- Left hull wall of a tracked robot; carries one track's drive, rollers and idler. 60 a year.
- Datum: front axle; x rearward, y up, mm.
- Floor at y −102 (M4 at x −95/50/160/280/400/520/635/750, Ø4 dowels at 105/700), deck at 169 (M4 at −25/120/290/455/615/750). Nose joint slopes from (−121,−102) to (−49,169), M5 at (−47,147), (−54,122), (−103,−62), (−109,−83). Rear end x 775; panel's M4 at x 771, y −77/33/143.
- Axle carrier: Ø92, six M5 on Ø106.
- Gear case inside, angles from a line 22° up: M5 at radius 84, 60/125/235/300°, and at (145,±37); 8 mm dowels at radius 86, ±85°; pinion bearing Ø37×7 at radius 108.
- Roller pins: Ø16, collar Ø23.5, x 218.5/338.5/458.5, y −89, pulled onto bare metal with 18 kN by M8 studs in the floor ribs, whose ends, 20 wide and 25 high, bear on the inner face.
- Idler slide: M6 at (677±20,±56); jack: M5 at (607,±12).
- Track shelf: M5 at y 113, x 158.5/278.5/398.5/518.5.
- Beams 24×16 under deck, x 14/231/706, two M5 each.
- Rain, mud outside.

This wall has to seat bearings and pins, yet most of its area only keeps rain out. It is milled from 8 mm 6061-T6 plate, inner face up, and powder coated. Bores, threads and the faces under the pins' collars and the ribs' ends are masked: powder would choke the bearing's seat, and creep under the collars until the pins came loose.

Thirteen pockets, 6 mm deep, leave a closed 2 mm skin. Full thickness stays along the edges, round the axle and in bosses round the roller pins and shelf screws. Under a pin's collar, 18 kN on the ring between the seat's Ø17 chamfer and Ø23.5 gives 87 MPa, which the alloy carries.

The pinion's bearing sits in a blind seat, 6 mm deep from inside. With its relief, 1.5 mm of skin remains, so no hole there needs sealing.

The beams' ends rest on ledges cut 2 mm into the inner face, so their screws don't carry the deck's load alone. M4 threads for floor and deck run down the middle of the edges, and two dowel holes in the lower edge set the plate on the floor.

The model, in build123d:

```python
"""Left side plate."""

import math
from collections import namedtuple
from build123d import *

UP = (0, 0, 1)
DOWN = (0, 0, -1)
EAST = (1, 0, 0)
HANG = (Align.CENTER, Align.CENTER, Align.MAX)
CUT = Mode.SUBTRACT
PITCH = {3: 0.5, 4: 0.7, 5: 0.8, 6: 1, 8: 1.25}  # ISO coarse threads
CLEAR = {3: 3.4, 4: 4.5, 5: 5.5, 6: 6.6, 8: 9}  # ISO 273 clearance holes
SLIP = 0.04
RUN = 0.1
PIN_FIT = 0.02


def sin(degrees):
    return math.sin(math.radians(degrees))


def cos(degrees):
    return math.cos(math.radians(degrees))


def polar(radius, degrees, centre=(0, 0)):
    return centre[0] + radius * cos(degrees), centre[1] + radius * sin(degrees)


def circle(diameter, count, start=0, centre=(0, 0)):
    """The points of a bolt circle."""
    return [polar(diameter / 2, start + 360 * k / count, centre) for k in range(count)]


def grid(xs, ys):
    return [(x, y) for x in xs for y in ys]


def shifted(points, by):
    return [(x + by[0], y + by[1]) for x, y in points]


def both(size):
    return -size, size


def mirrored(points):
    """Points above the x axis, and their images below it in the order that closes an outline."""
    return [*points, *[(x, -y) for x, y in reversed(points) if y]]


AXLE_Z, WHEELBASE = 167, 677
ROAD_ROLLER_Z = 78
ROAD_ROLLER_STEP = 120
ROAD_ROLLER_Y = [WHEELBASE / 2 + k * ROAD_ROLLER_STEP for k in (-1, 0, 1)]
WALL = 8
SHEET = 3
FLOOR_Z, DECK_Z, HULL_FRONT, HULL_REAR, NOSE_LEAN = 62, 339, -48, 775, 15
FLOOR_TOP, DECK_UNDER = FLOOR_Z + SHEET, DECK_Z - SHEET
REAR_Y = HULL_REAR - WALL / 2
DECK_SCREW_Y = (-25, 120, 290, 455, 615, 750)
FLOOR_SCREW_Y = (-95, 50, 160, 280, 400, 520, 635, 750)
REAR_SCREW_Z = (90, 200, 310)
PIN_SPIGOT = 16
BEAM_W = 24
BEAM_H = 16
BEAM_SCREWS = both(6)
BEAM_Z, BEAM_LEDGE = DECK_UNDER - BEAM_H / 2 - 1, 2  # the beams' ends lie on ledges in the side plates
HULL_DOWEL = 4
SIDE_DOWEL_Y = (105, 700)
NOSE_LUG, NOSE_SCREW_Y = 14, (-24, -50, -240, -262)
FRAME_SCREW_Y, FRAME_SCREW_Z = (-180, -60, 60, 180), 280
SLIDE_SCREWS = grid(both(20), both(56))
JACK_Y = -70
JACK_SCREWS = grid([0], both(12))
MODULE = 2
GEAR_TEETH = 72
TRACK_PINION_TEETH = 36
FLIPPER_PINION_TEETH = 24
TRACK_CENTRES, FLIPPER_CENTRES = (MODULE * (GEAR_TEETH + n) / 2 for n in (TRACK_PINION_TEETH, FLIPPER_PINION_TEETH))
CASE_ANGLE = 22
CASE_DOWELS = [polar(86, a) for a in both(85)]
MOTOR_SHIFT = 6  # moves the next row of screws so much further from the axle than the pinion
MOTOR_PLATE_SCREWS = shifted(mirrored([polar(48, 50), polar(50, 142)]), (MOTOR_SHIFT, 0))  # from the pinion's axis; only the first and last have holes in this plate
CASE_SCREWS = [polar(84, a) for a in (60, 125, 235, 300)] + shifted(MOTOR_PLATE_SCREWS[::3], (TRACK_CENTRES, 0))
CARRIER_D = 92
CARRIER_SCREWS = circle(106, 6)
Bearing = namedtuple("Bearing", "name bore od width inner_od grams")
B6805 = Bearing("6805", 25, 37, 7, 28.8, 22)
PINION_SEAT = WALL - 2  # the depth of the track pinion's bearing in the side plate
PLINTH_L = 245
PLINTH_BOLTS = grid(both(96), (14, PLINTH_L - 14))
BEAM_Y = sorted({y for _, y in PLINTH_BOLTS})
MAST_Y = 680
MAST_BEAM_Y = (MAST_Y - 26, MAST_Y + 26)  # the middles of its two rails; only the second reaches the left side plate


def at(x=0, y=0, z=0, way=UP):
    """A place whose own z points along way."""
    return Location(Plane((x, y, z), z_dir=way))


def spots(points, z=0, way=UP):
    return [at(x, y, z, way) for x, y in points]


def turned(points, degrees):
    return [(x * cos(degrees) - y * sin(degrees), x * sin(degrees) + y * cos(degrees)) for x, y in points]


def drill(places, diameter, depth):
    """Holes that go in at these places, against their z."""
    with Locations(*places):
        Cylinder(diameter / 2, depth, align=HANG, mode=CUT)


def tap(places, thread, depth):
    """Blind tapped holes, drilled three pitches deeper."""
    drill(places, thread, depth)
    drill(places, round(thread - PITCH[thread], 1), depth + 3 * PITCH[thread])


def seat(place, diameter, depth, lead=0.5):
    """A bore with a lead-in chamfer."""
    drill([place], diameter, depth)
    with Locations(place):
        Cone(diameter / 2, diameter / 2 + lead, lead, align=HANG, mode=CUT)


def holes(points, diameter):
    """Round holes in a sketch."""
    with Locations(*points):
        Circle(diameter / 2, mode=CUT)


def milled(room, radius):
    """A pocket's outline with the round corners that an end mill leaves."""
    with BuildSketch() as face:
        add(room)
        offset(amount=-radius)
        offset(amount=radius)
    return face.sketch


def front_y(z):
    """Where the nose meets the hull at this height."""
    return HULL_FRONT - (DECK_Z - z) * sin(NOSE_LEAN) / cos(NOSE_LEAN)


NOSE = Location(Plane((0, HULL_FRONT, DECK_Z), EAST, (0, -cos(NOSE_LEAN), sin(NOSE_LEAN))))
NOSE_SCREWS = [(p.Y, p.Z) for p in ((NOSE * Pos(0, y, -NOSE_LUG / 2)).position for y in NOSE_SCREW_Y)]


def beam_screws(side):
    """Along the hull, the screws through a side plate into the beams under the deck."""
    return [y + d for y in (*BEAM_Y, *MAST_BEAM_Y[side > 0:]) for d in BEAM_SCREWS]


side = 1

def high(z):
    return side * (z - AXLE_Z)

bays = [(172, 308, 80, 276), (316, 450, 80, 276), (458, 590, 80, 276), (252, 450, 284, 324), (458, 590, 284, 324), (598, 762, 234, 312), (708, 762, 78, 226), (622, 700, 122, 212),
        (598, 646, 78, 114), (42, 148, 262, 324), (156, 238, 288, 314), (-24, 34, 266, 312)]
bays.append((98, 164, 76, 144) if side > 0 else (98, 164, 190, 254))
with BuildPart() as plate:
    with BuildSketch():
        Polygon(*[(y, high(z)) for y, z in ((front_y(FLOOR_TOP), FLOOR_TOP), (HULL_REAR, FLOOR_TOP), (HULL_REAR, DECK_UNDER), (front_y(DECK_UNDER), DECK_UNDER))], align=None)
    extrude(amount=WALL)
    pins, frame_screws = [(y, high(ROAD_ROLLER_Z)) for y in ROAD_ROLLER_Y], [(WHEELBASE / 2 + y, high(FRAME_SCREW_Z)) for y in FRAME_SCREW_Y]
    for y0, y1, z0, z1 in bays:  # pockets inside, which leave a boss round each pin and screw
        with BuildSketch(mode=Mode.PRIVATE) as bay:
            with Locations(((y0 + y1) / 2, high((z0 + z1) / 2))):
                RectangleRounded(y1 - y0, z1 - z0, 12)
            holes(pins, 40)
            holes(frame_screws[1:], 16)
        extrude(milled(bay.sketch, 8.5), WALL - 2, UP, mode=CUT)
    for place in spots(pins, WALL):
        seat(place, PIN_SPIGOT, WALL)
    with BuildSketch():  # ledges for the beams, with their corners relieved
        for first, second in (*zip(BEAM_Y, BEAM_Y), (MAST_BEAM_Y[side > 0], MAST_BEAM_Y[1])):
            y0, y1 = first - BEAM_W / 2 - RUN, second + BEAM_W / 2 + RUN
            with Locations(((y0 + y1) / 2, high(DECK_UNDER))):
                Rectangle(y1 - y0, 2 * BEAM_H)
            with Locations(((y0 + y1) / 2, high(DECK_UNDER - BEAM_H + 3.5))):
                SlotOverall(y1 - y0 + 9, 7)
    extrude(amount=BEAM_LEDGE, mode=CUT)
    pinion_axis = at(*polar(TRACK_CENTRES, CASE_ANGLE), way=DOWN)
    seat(pinion_axis, B6805.od + SLIP, PINION_SEAT)
    drill([pinion_axis], 33, PINION_SEAT + 0.5)
    seat(at(way=DOWN), CARRIER_D, WALL)
    through = [(5, CARRIER_SCREWS), (CLEAR[5], turned(CASE_SCREWS, CASE_ANGLE)), (8 - PIN_FIT, turned(CASE_DOWELS, CASE_ANGLE)),
               (CLEAR[5], [(y, high(z)) for y, z in NOSE_SCREWS]), (CLEAR[5], [(y, high(BEAM_Z)) for y in beam_screws(side)]),
               (CLEAR[4], [(REAR_Y, high(z)) for z in REAR_SCREW_Z]), (5, frame_screws),
               (6, shifted(SLIDE_SCREWS, (WHEELBASE, 0))), (5, shifted(JACK_SCREWS, (WHEELBASE + JACK_Y, 0)))]
    for diameter, points in through:
        drill(spots(points, WALL), diameter, WALL)
    tap([at(y, high(DECK_UNDER), WALL / 2, (0, side, 0)) for y in DECK_SCREW_Y], 4, 8.5)
    tap([at(y, high(FLOOR_TOP), WALL / 2, (0, -side, 0)) for y in FLOOR_SCREW_Y], 4, 8)
    drill([at(y, high(FLOOR_TOP), WALL / 2, (0, -side, 0)) for y in SIDE_DOWEL_Y], HULL_DOWEL + PIN_FIT, 8.5)

result = plate.part
```
